This is the rear bulkhead of a small aircraft's pod. It ties together the tail boom, the rear wing screws and the electronics tray.

Heights are from the belly, widths from the middle.

- **Boom:** 20 mm across, axis at height 16, passing right through. Its clamp bolts to the front face with two M3 screws at height 36, 8 mm to either side. Full elevator puts 99 N on it, up or down.
- **Wing plate:** 6 mm thick, underside at height 146, with two slots 20.2 mm long centred 19 mm to either side. It pulls up with about 90 N in a pull-up with full elevator.
- **Tray:** two tabs, 20 × 3 mm, centred 19 mm to either side, underside at height 67.
- **Pod:** about 86 mm wide outside at this station. The bulkhead is let into its foam walls.

The three motor cables must pass through below the tray, and cooling air for the motor above it. The tail's signal leads run inside the boom. We build 3,000 aircraft a year.

All the interfaces lie in one plane, so a laser-cut sheet of 3 mm plywood serves, with no tooling. The 99 N from the boom goes into two M3 screws: 99 / (2 × 3 × 3) = 5.5 MPa of bearing pressure on the wood.

The plate is 74 mm wide, which leaves about 6 mm of foam outside it. Its lower corners are rounded at 31 mm to follow the belly. Two tabs, 20 mm wide and 6 mm high, fill the slots in the wing plate.

The boom passes through a 23 mm slot that is open at the bottom. That leaves 1.5 mm beside and above it, so only the clamp holds the boom. The tray's slots are 20.2 × 3.2 mm, for a glued fit.

Air passes through a 52 × 58 mm window above the tray, and the motor cables through a 44 × 16 mm slot below it. Beside the window, 11 mm of wood remains on each side to carry the wing's pull down to the clamp. Outside the tray's slots this narrows to 7.9 mm: 90 / (2 × 7.9 × 3) = 1.9 MPa, which is little for plywood.

CAD program (CadQuery, mm):

```python
"""Rear former (the bulkhead), drawn flat: x across from the middle, y up from the belly, z aft from the front face."""

import cadquery as cq

SADDLE_Z = 152
BOOM_Z = 16
BOOM_D = 20
BOOM_BORE = 18
PLY = 3
SLOT_PLAY = 0.2
M3_CLEAR = 3.4
FLOOR_Z = 54
FLOOR_TAB = (37, 6)
FORMER_HALF = (46, 37)
FORMER_FOOT = 6
FORMER_TAB = (19, 20)
NUT_PLATE_T = 2 * PLY
TRAY_Z = 67
FLANGE_HOLE = (8, 20)
NUT_PLATE_Z = SADDLE_Z - NUT_PLATE_T


def former_blank(k):
    half = FORMER_HALF[k]
    return (
        cq.Workplane("XY")
        .moveTo(0, (FORMER_FOOT + NUT_PLATE_Z) / 2)
        .rect(2 * half, NUT_PLATE_Z - FORMER_FOOT)
        .extrude(PLY)
        .edges("|Z")
        .edges("<Y")
        .fillet(half - 6)
    )


k = 1

half = FORMER_HALF[k]
tabs = (
    cq.Workplane("XY")
    .pushPoints([(i * FORMER_TAB[0], NUT_PLATE_Z + NUT_PLATE_T / 2) for i in (-1, 1)])
    .rect(FORMER_TAB[1], NUT_PLATE_T)
    .extrude(PLY)
)
window = (
    cq.Workplane("XY")
    .moveTo(0, 106)
    .rect(2 * half - 22, 58)
    .extrude(PLY)
    .edges("|Z")
    .fillet(10)
)
boom_slot_w = BOOM_D + 3 if k else BOOM_BORE - 2

part = (
    former_blank(k)
    .union(tabs)
    .cut(window)
    .moveTo(0, FLOOR_Z)
    .slot2D(2 * half - 30, 16)
    .cutBlind(PLY)
    # the boom passes through this former (k = 1); k = 0 would give the pod's front former, on which the boom butts
    .moveTo(0, BOOM_Z - 10)
    .slot2D(20 + boom_slot_w, boom_slot_w, 90)
    .cutBlind(PLY)
    .pushPoints([(i * FORMER_TAB[0], TRAY_Z + PLY / 2) for i in (-1, 1)])
    .rect(FORMER_TAB[1] + SLOT_PLAY, PLY + SLOT_PLAY)
    .cutBlind(PLY)
    .pushPoints([(i * FLANGE_HOLE[0], BOOM_Z + FLANGE_HOLE[1]) for i in (-1, 1)])
    .circle(M3_CLEAR / 2)
    .cutBlind(PLY)
)
if k == 0:
    part = (
        part.pushPoints([(i * FLOOR_TAB[0], FLOOR_Z + PLY / 2) for i in (-1, 1)])
        .rect(FLOOR_TAB[1] + SLOT_PLAY, PLY + SLOT_PLAY)
        .cutBlind(PLY)
    )

result = part
```
